A shut-off valve for mixed glue closes right above the dispensing tip. This part does the closing. Heights are from the edge of the outlet hole.

- The outlet is 1.2 mm across, at the bottom of a 118 degree cone in a 3 mm bore.
- Seals and guide above are made for a 2 mm rod; the guide's bore is 2.03 mm.
- An air piston with a 2.00 mm bore is pressed on from 68.5 to 76.5 mm and must not slip.
- It lifts 1.5 mm to open. Spring and air together shut it with up to 71 N.
- Between the lower seals and the guide, 31 mm stand without support.
- The glue carries mineral filler at up to 16 bar, and the valve works at every shot.
- 300 a year, plus spares.

Mineral filler is caught between point and seat at every shot, so the point has to be hard. Stainless 420 can be hardened and stands the glue. The part is sawn from rod, pointed in a collet, hardened, then ground along its length for the seals.

The point is a 90 degree cone. In the 118 degree seat it touches only the edge of the 1.2 mm outlet, a narrow line that cuts through the glue film. The tip is blunted to 0.7 mm.

The rod is 2 mm thick. Over the free 31 mm it would buckle at π² × 200,000 × 0.785 / 31² = 1,600 N, far above the 71 N that shuts it.

The top 8 mm is ground to 2.02 mm. That gives the piston its press fit without a thread or a shoulder, so seals and guide slide on from the point's end. Overall length is 76.8 mm.

The part in CadQuery (millimetres):

```python
"""Valve needle, point down. z counts from the open end of the dispensing tip; the edge of the outlet hole is at z = 25.46."""

import cadquery as cq

VALVE_BODY = dict(bore=3, seat=26, orifice=1.2)
NEEDLE_SEAT = VALVE_BODY["seat"] - 0.3 * (VALVE_BODY["bore"] - VALVE_BODY["orifice"])
NEEDLE_D = 2
NEEDLE_PRESS = 0.02
PISTON_SPAN = (94, 102)


def turned(profile):
    """Revolves (diameter, z) corners about z."""
    return (
        cq.Workplane("XZ")
        .polyline([(d / 2, z) for d, z in profile])
        .close()
        .revolve(360, (0, 0), (0, 1))
    )


NEEDLE_POINT = [(d, NEEDLE_SEAT + (d - VALVE_BODY["orifice"]) / 2) for d in (0.7, NEEDLE_D)]  # 90 degrees

result = turned([
    (0, NEEDLE_POINT[0][1]),
    *NEEDLE_POINT,
    (NEEDLE_D, PISTON_SPAN[0]),
    *((NEEDLE_D + NEEDLE_PRESS, z) for z in PISTON_SPAN),
    (0, PISTON_SPAN[1]),
])
```
